The pedestal of a tilting X-ray table needs a rear frame that ties its bearing hub to the floor plate and leaves the inside open for service. Taking the tilt axis as datum, x to the right and z up, the hub is 190 mm in diameter at the origin and the floor plate's top is at z = -640. The inner faces of the side walls are at x = -599 and x = 74. The roof's inner face passes 74 mm from the axis and falls 15° to the left.

From behind, two units must go in: a drive reaching from x = -583 to -197 and z = -630 to -146, and an electrics plate from x = -195 to 50 and z = -625 to -150. The overhanging table pushes the hub's rear end up with an estimated 18 kN. The place is dry and indoors; 200 are needed a year.

The frame has to hold the hub down while blocking as little as possible of the way in. I laser-cut it from 15 mm S235 plate and weld it to hub, roof, walls and floor plate, so its outer edge simply follows them.

The opening runs right down to the floor, because the drive nearly touches it. It spans x = -584 to 55, which leaves a left leg 15 mm wide and a right leg 19 mm wide. The right leg is close under the hub and takes about 591 / 655 of the pull: 16.2 kN over 19 x 15 mm is a pull of 57 MPa. The side wall welded along it keeps it from bending.

Above the opening the plate stays deeper. There are 40 mm between hub and opening, and about 50 to 60 mm under the sloping roof. The opening's top edge rises toward the hub roughly with the roof. Its corners have 10 mm radii, so they do not start cracks.

The part in build123d (millimetres):

```python
"""Pedestal arch."""

import math
from build123d import *

BACK = (0, 1, 0)


def polar(radius, angle, centre=(0, 0)):
    return centre[0] + radius * math.cos(math.radians(angle)), centre[1] + radius * math.sin(math.radians(angle))


def tan(angle):
    return math.tan(math.radians(angle))


def cos(angle):
    return math.cos(math.radians(angle))


TILT_Z = 660
TILT_RANGE = [-15, 90]
BASE_T = 20
FRAME_T = 15
SKIN_T = 6
PED_LEFT, PED_REACH, PED_FOOT = -605, 80, BASE_T - TILT_Z
PED_SLOPE = -TILT_RANGE[0]  # the roof falls away under the carriage at full head-down tilt
ARCH = [(-584, PED_FOOT), (-584, -130), (-170, -30), (-110, -135), (55, -135), (55, PED_FOOT)]  # service opening
HUB_D = 190


def outline(points, radius=0, mode=Mode.ADD):
    """A polygon with rounded corners; a third number is a corner's own radius."""
    corners = [p[:2] for p in points]
    if sum(a[0] * b[1] - a[1] * b[0] for a, b in zip(corners, corners[1:] + corners[:1])) < 0:
        corners.reverse()
    face = Face(Wire.make_polygon([(*p, 0) for p in corners]))
    for p in points:
        if r := p[2] if len(p) > 2 else radius:
            face = face.fillet_2d(r, [face.vertices().sort_by_distance((*p[:2], 0))[0]])
    add(face, mode=mode)


HUB_TOUCH = math.sqrt((HUB_D / 2) ** 2 - (PED_REACH - SKIN_T) ** 2)  # where roof and right wall end on the hub


def pedestal_line(reach):
    """The roof's end at the hub, its knee and the left wall's foot, for a face at that distance from the tilt axis."""
    left = PED_LEFT + PED_REACH - reach
    return [polar(HUB_TOUCH, 180 + PED_SLOPE, polar(reach, 90 + PED_SLOPE)), (left, reach / cos(PED_SLOPE) + left * tan(PED_SLOPE)), (left, PED_FOOT)]


def pedestal_section():
    inner = PED_REACH - SKIN_T
    end, knee, foot = pedestal_line(inner)
    outline([end, (*knee, SKIN_T), foot, (inner, PED_FOOT), (inner, -HUB_TOUCH), (0, 0)])
    Circle(HUB_D / 2, mode=Mode.SUBTRACT)


with BuildPart() as arch:
    with BuildSketch(Plane.XZ):
        pedestal_section()
        outline([(ARCH[0][0], PED_FOOT - 30, 0), *ARCH[1:-1], (ARCH[-1][0], PED_FOOT - 30, 0)], 10, Mode.SUBTRACT)
    extrude(amount=FRAME_T, dir=BACK)

result = arch.part
```
